- Needed: 120 a year, four per vehicle.
- Job: a fixed stop, welded to the outside of a steel hull wall, that ends the swing of a track unit both ways.
- Datum: r from the swing axis, w outward from the wall.
- Buffers: one comes from each side, 50 mm in diameter, centred at r 147, w 32. Their seats will be placed to suit the lug's thickness.
- Steel blocks: after about 10 mm of squeeze they strike the same two faces at r 121 to 161, w 65 to 80.
- Load: 2,000 N m about the swing axis, through a buffer, or through a block alone if a buffer is lost.
- Keep clear of: a fixed flange out to r 115; a swinging arm from w 80; a wheel that passes at r 172 and beyond, from w 62 to 108.
- Mud, stones and water.

The lug is a short cantilever that is pushed from either side, so a plain profile cut from 20 mm S355 plate does the job, and its two rolled faces are the stops.

The foot is 55 mm long, from r 121 to 176, which clears the flange by 6 mm. Through a buffer the load is 2,000 / 0.147 = 13.6 kN at 32 mm: 435 N m, or 119 MPa at the 55 × 20 mm root. If a buffer is lost and a block takes it all, 14.2 kN acts at about 70 mm and the root sees some 270 MPa, still below the 345 MPa yield of S355 at this thickness.

The lug reaches 76 mm out. That overlaps the blocks by 11 mm and leaves 4 mm to the swinging arm. From w 24 the outer edge slopes in to r 161 at the tip, so the wheel passes about 7 mm away. The laser cuts slope and rounded corners in the same pass.

The model, in build123d:

```python
"""Stop lug. Its x is r, from the swing axis. Its y runs outward from the middle of the track, so the wall, w 0, lies at y = -178."""

import math
from build123d import *

TRACK_X = 580  # middle of a track
HULL_X = 392
SIDE_T = 10
HULL_OUT = HULL_X + SIDE_T
STOP_U = -146
STOP_LUG = (55, 76, 20)
STOP_LUG_R = 121
STOP_BLOCK = (40, 20, 15)  # steel blocks catch the lug once a buffer has given a third of its height
FLANGE_U = HULL_OUT - TRACK_X


def outline(corners):
    """A face from corners (x, y), or (x, y, radius) where the corner is rounded."""
    ends = []
    for before, corner, after in zip(corners[-1:] + corners[:-1], corners, corners[1:] + corners[:1]):
        at, radius = Vector(*corner[:2]), sum(corner[2:])
        back, on = (Vector(*before[:2]) - at).normalized(), (Vector(*after[:2]) - at).normalized()
        if radius:
            half = math.acos(back.dot(on)) / 2
            run = radius / math.tan(half)
            ends.append((at + back * run, at + (back + on).normalized() * (radius / math.sin(half) - radius), at + on * run))
        else:
            ends.append((at,))
    edges = [Edge.make_line(a[-1], b[0]) for a, b in zip(ends, ends[1:] + ends[:1])]
    face = Face(Wire(edges + [Edge.make_three_point_arc(*arc) for arc in ends if len(arc) == 3]))
    return face if face.normal_at().Z > 0 else -face


foot, length, t = STOP_LUG
tip = FLANGE_U + length
with BuildPart() as lug:
    edge = [(STOP_LUG_R, FLANGE_U), (STOP_LUG_R + foot, FLANGE_U), (STOP_LUG_R + foot, STOP_U - 8, 10), (STOP_LUG_R + STOP_BLOCK[0], tip, 3), (STOP_LUG_R, tip, 3)]
    extrude(outline(edge), t / 2, both=True)

result = lug.part
```
